When a folding chair is packed, its arm posts swing on 8 mm shoulder screws beside the seat rails. This piece fills the space between rail and post so that the post can't wobble inward. Measured along the screw from the rail's flat outer face, the near side of the 19 mm round post is 15.5 mm away, and the post's axis crosses the screw at a right angle. The piece turns with the post and rubs lightly on the painted rail; it carries no weight, only sideways knocks. It is in plain sight and out in all weathers, and 40,000 are used a year.

A plain bush would touch the round post along a narrow line and could turn against it. I give this end a saddle of 9.5 mm radius instead, whose horns reach 2.8 mm up the post's sides. The spacer then follows the post, and all rubbing happens at the flat end.

From flat end to the bottom of the saddle it measures 15.3 mm, which leaves 0.2 mm of play so that the post swings freely over the paint.

It is moulded in PA6-GF30, coloured through, so scratches don't show as they would in paint. The outside is 14 mm, tapering by 0.6 mm for draft. The bore narrows from 9.0 mm at the flat end to about 8.4 mm at the post, which clears the screw and lets the core draw out.

CAD program (CadQuery, mm):

```python
"""Post spacer."""

import cadquery as cq

RAIL_X = 265
RAIL_W = 20
ARM_X = 300
POST_D = 19
SPACER_D = 14
POST_BOLT = 8
POST_SPACER_X = RAIL_X + RAIL_W / 2 + 0.2
gap = ARM_X - POST_D / 2 - POST_SPACER_X
saddle_r = POST_D / 2
bore = POST_BOLT

saddle = (
    cq.Workplane("XZ", origin=(0, 0, gap + saddle_r))
    .circle(saddle_r)
    .extrude(SPACER_D, both=True)
)

result = (
    cq.Workplane("XZ")
    .polyline(
        [
            (bore / 2 + 0.5, 0),
            (SPACER_D / 2, 0),
            (SPACER_D / 2 - 0.3, gap + 3),
            (bore / 2 + 0.2, gap + 3),
        ]
    )
    .close()
    .revolve(360, (0, 0, 0), (0, 1, 0))
    .cut(saddle)
)
```
